We need the large gear of the first reduction in a wheel drive: 72 teeth, turning at 667 rpm with 21 N m, and 54 at peak.

Distances are from the face of the roller bearing it stands against. That bearing's inner ring has a rib of 34.7 mm diameter to lean on; its outer ring, from 43.3 mm diameter outward, stands still in the same plane. The driving pinion has 16 teeth, module 1.5, 20°, profile shift +0.4, at 66 mm centres, and lies from 1 to 19 mm. The cover's face is at 20 mm. The shaft's seat is 22.04 mm with a 6 mm key, 14 long. The housing leaves a radius of 57 mm round the shaft.

The gear locates the shaft endways against the bearing. It runs in fluid grease, both directions, 600 a year.

The teeth see the pinion's 3,000 rpm contact for thousands of hours, so the gear is 16MnCr5, hobbed and case hardened, and its bore is ground afterwards.

A profile shift of -0.4 matches the pinion's +0.4 and holds the centres at 66 mm. That makes it 109.8 mm over the tips, 2 mm inside the housing's radius. The face is 16 mm wide, from 2 to 18 mm, and the pinion overlaps it at both sides.

Toward the bearing a hub of 33 mm stands 2 mm proud. It leans on the 34.7 mm rib of the inner ring only, while the rest of the gear stays clear of the ring that stands still. The 22 mm bore is 0.04 under the shaft, a press fit, with a broached keyway.

Six 20 mm holes on a 68 mm circle take out 0.24 kg and leave about 7.5 mm of steel on both sides, to hub and tooth roots.

The model, in CadQuery:

```python
"""Layshaft gear. Its z is 0 on the face toward the cover, 18 mm from the roller bearing, and runs toward the bearing.

LAY_GEAR_X and CASE_FLOOR_X are places along the wheel's axle, where the bearing's face is at -57.
"""

import math
import cadquery as cq

LEAD = 0.5  # lead-in chamfer
KEYWAY = {5: (3, 2.3), 6: (3.5, 2.8)}  # DIN 6885: depth in shaft and hub
FIRST_M = 1.5
LAY_GEAR_TEETH = 72
FIRST_SHIFT = 0.4
BACKLASH = 0.1
LAY_GEAR_X = (-75, -59)
LAY_SEAT_D, LAY_HUB_D, LAY_HOLES, LAY_HOLE_D, LAY_HOLE_PCD = 22, 33, 6, 20, 68
CASE_FLOOR_X = -57


def polar(r, angle):
    return r * math.cos(math.radians(angle)), r * math.sin(math.radians(angle))


def hub_keyway(bore, width):
    # drawn with sharp corners; the broach rounds them to DIN 6885, and the bore is stopped off against the case
    return cq.Workplane("XY").box(bore / 2 + KEYWAY[width][1], width, 200, centered=(False, True, True))


def tip_d(module, teeth, shift=0):
    return module * (teeth + 2 + 2 * shift)


def tooth_gaps(module, teeth, backlash, width, shift=0):
    """Room around involute teeth of 20 degrees, the first on +x."""
    # drawn with sharp roots; the hob's tips round them at 0.38 of the module
    pitch, angle = module * teeth / 2, math.radians(20)
    base = pitch * math.cos(angle)
    tip, root = tip_d(module, teeth, shift) / 2, pitch - module * (1.25 - shift)
    thick = module * (math.pi / 2 + 2 * shift * math.tan(angle)) - backlash

    def involute(a):
        return math.tan(a) - a

    def half(r):
        return math.degrees(thick / 2 / pitch + involute(angle) - involute(math.acos(base / r)))

    middle_r = root + (tip - root) * 0.5 ** 1.5
    gaps = cq.Workplane("XY").circle(tip + 1).moveTo(*polar(root, -half(root)))
    for k in range(teeth):
        middle = k * 360 / teeth
        gaps = (
            gaps.threePointArc(polar(middle_r, middle - half(middle_r)), polar(tip, middle - half(tip)))
            .threePointArc(polar(tip, middle), polar(tip, middle + half(tip)))
            .threePointArc(polar(middle_r, middle + half(middle_r)), polar(root, middle + half(root)))
            .threePointArc(polar(root, middle + 180 / teeth), polar(root, middle + 360 / teeth - half(root)))
        )
    return gaps.close().extrude(width)


LAY_GEAR_W, LAY_GEAR_L = LAY_GEAR_X[1] - LAY_GEAR_X[0], CASE_FLOOR_X - LAY_GEAR_X[0]

tip = tip_d(FIRST_M, LAY_GEAR_TEETH, -FIRST_SHIFT)
blank = (
    cq.Workplane("XZ")
    .polyline([
        (LAY_SEAT_D / 2, LEAD),
        (LAY_SEAT_D / 2 + LEAD, 0),
        (tip / 2 - LEAD, 0),
        (tip / 2, LEAD),
        (tip / 2, LAY_GEAR_W - LEAD),
        (tip / 2 - LEAD, LAY_GEAR_W),
        (LAY_HUB_D / 2, LAY_GEAR_W),
        (LAY_HUB_D / 2, LAY_GEAR_L),
        (LAY_SEAT_D / 2 + 0.3, LAY_GEAR_L),
        (LAY_SEAT_D / 2, LAY_GEAR_L - 0.3),
    ])
    .close()
    .revolve(360, (0, 0, 0), (0, 1, 0))
)
holes = (
    cq.Workplane("XY")
    .polarArray(LAY_HOLE_PCD / 2, 30, 360, LAY_HOLES)
    .circle(LAY_HOLE_D / 2)
    .extrude(LAY_GEAR_W)
)

result = (
    blank.cut(hub_keyway(LAY_SEAT_D, 6))
    .cut(holes)
    .cut(tooth_gaps(FIRST_M, LAY_GEAR_TEETH, BACKLASH, LAY_GEAR_W, -FIRST_SHIFT))
)
```
